- Purpose: the fixed abutment for a track's recoil spring, inside a box beam.
- Beam: inside 230 × 180 mm, each give or take 2 mm. Inside corners up to R20, walls 10 mm. The section's weld seam runs inside along the middle of the roof.
- Place: the face toward the spring is 600 mm from the beam's open rear end. A welder cannot reach it there, but the outside of roof and floor is free.
- Spring seat: a disc 164 mm across lies on that face, centred on the beam's axis. A 70 mm spigot on the disc reaches 15 mm in.
- A rod with a nut, 64 mm over its corners, moves along the axis. The nut starts behind the spigot and travels 50 mm to the rear.
- Thrust: 114 kN at rest at most, 159 kN in a shock, toward the rear.
- Silt and water lie on the floor.
- 160 pieces a year.

The thrust has to reach the beam without a weld inside it. I pin the plate: two upright 30 mm posts pass through roof, plate and floor, and are welded from outside. They shear at four places, so 159 kN / (4 × 707 mm²) = 56 MPa.

The plate is S355, 50 mm thick. That leaves almost 10 mm of steel on each side of the 30.3 mm post holes. At this thickness it is flame cut, and the post holes are drilled in a jig. They lie 70 mm either side of the axis, which leaves 19 mm of metal beside the centre hole.

The centre hole is 72 mm. It locates the 70 mm spigot with play and lets the nut run through.

Outside, the plate is 220 × 174 mm with its corners cut off by 20 mm. It stands on the floor, with 5 mm free at each side and 6 mm at the roof, and so slides in from the rear even in a tight beam. Such a beam, 178 mm high inside, still leaves 4 mm under the roof for the weld seam.

The part in FreeCAD (millimetres):

```python
"""Bulkhead, drawn about the beam's axis: y points up, and z runs along the beam."""

import FreeCAD as App
import Part
from FreeCAD import Vector

BEAM_H = 200
BEAM_WALL = 10  # stock section: what goes inside allows for 2 on width and height, inside corners up to R20, and the seam in the middle of the roof
BULKHEAD_T = 50
BULKHEAD_HOLE = 72
BULKHEAD_W, BULKHEAD_H, BULKHEAD_CORNER = 220, 174, 20  # it stands on the floor, clear of walls, corners and roof
POST_D, POST_SPAN, POST_PLAY = 30, 140, 0.3  # two posts pin it to the beam's roof and floor; they are welded from outside and ground flush
BORE_H = BEAM_H - 2 * BEAM_WALL
POSTS = [s * POST_SPAN / 2 for s in (-1, 1)]

bulkhead = Part.makeBox(BULKHEAD_W, BULKHEAD_H, BULKHEAD_T, Vector(-BULKHEAD_W / 2, -BORE_H / 2, 0))
corners = [e for e in bulkhead.Edges if e.BoundBox.ZLength > BULKHEAD_T / 2]
bulkhead = bulkhead.makeChamfer(BULKHEAD_CORNER, corners)

holes = [Part.makeCylinder(BULKHEAD_HOLE / 2, BULKHEAD_T + 2, Vector(0, 0, -1))]
for x in POSTS:
    holes.append(Part.makeCylinder((POST_D + POST_PLAY) / 2, 2 * BULKHEAD_H,
                                   Vector(x, -BULKHEAD_H, BULKHEAD_T / 2), Vector(0, 1, 0)))

result = bulkhead.cut(holes)
Part.show(result)
```
